Where a drone's arm tube enters the plastic pod under its motor, spray and wash water must stay out. Design the seal for that opening.

All heights are from the tube's axis. The tube is 40 mm in diameter. The pod's neck is a trough: 65 mm wide inside at its rim, about 1.6 mm narrower at its floor, with 16.5 mm lower corners. Its floor is at −23.5 and its rim at +21. A metal mount closes the top at +22. Along each rim runs a foam gasket, 1.5 mm thick before it is squeezed, whose inner edge is 31 mm from the middle.

Along the tube there are 6.8 mm between the mount's end wall and a clamp. The seal goes over the tube's free end before the mount is fitted. Nothing moves in use. Six per aircraft make 120,000 a year.

One piece has to close against a round tube, a moulded trough and the ends of two gaskets, all with some tolerance. Soft closed-cell foam takes this up without absorbing water. Its outline is flat, so it is die-cut from 5 mm sheet, which fits the 6.8 mm space.

The hole is 39.2 mm, so the foam is stretched by 0.8 mm on the tube. The outside is 0.4 mm larger than the trough at each side and 0.8 mm deeper at the floor, with 16 mm lower corners.

At the top, the middle rises to 22.5 mm and is squeezed 0.5 mm by the mount. Beyond 32 mm from the middle it steps down to 21 mm. The rim gaskets pass over these steps and press against the raised part, which reaches 1 mm past their inner edge at each side. If it ended at 31 mm, as they do, nothing would press them together, and the trough, which pushes each side of the foam in by 0.4 mm, could open a slit of up to that width. At 32 mm, 0.6 mm of squeeze is left after that push.

The model, in CadQuery:

```python
"""Mouth seal. Stretched over the tube, it fills the pod's neck and meets the ends of its gasket. Its y is up."""

import cadquery as cq

TUBE_D = 40
STRETCH = 0.8
POD_WALL = 2.5
POD_RIM = 22
NECK_W = 70
NECK_FLOOR = -26
SEAL_T, SEAL_GAP, SEAL_W = 1.5, 1, 4  # the foam gaskets of pods and covers: free, squeezed, wide
POD_TOP = POD_RIM - SEAL_GAP
MOUTH_SEAL = 5
SEAL_PRESS = 1  # the raised part reaches this far past the gaskets' inner edge, so that it presses against them

half, top, floor = NECK_W / 2 - POD_WALL + 0.4, POD_TOP + SEAL_T, NECK_FLOOR + POD_WALL - 0.8
raised = NECK_W / 2 - SEAL_W + SEAL_PRESS
right = [(half - 0.8, floor), (half, POD_TOP), (raised, POD_TOP), (raised, top)]
seal = (
    cq.Workplane("XY")
    .polyline(right + [(-x, y) for x, y in reversed(right)])
    .close()
    .extrude(MOUTH_SEAL)
    .edges("|Z")
    .edges("<Y")
    .fillet(16)
    .faces(">Z")
    .workplane(origin=(0, 0, MOUTH_SEAL))
    .hole(TUBE_D - STRETCH)
)

result = seal
```
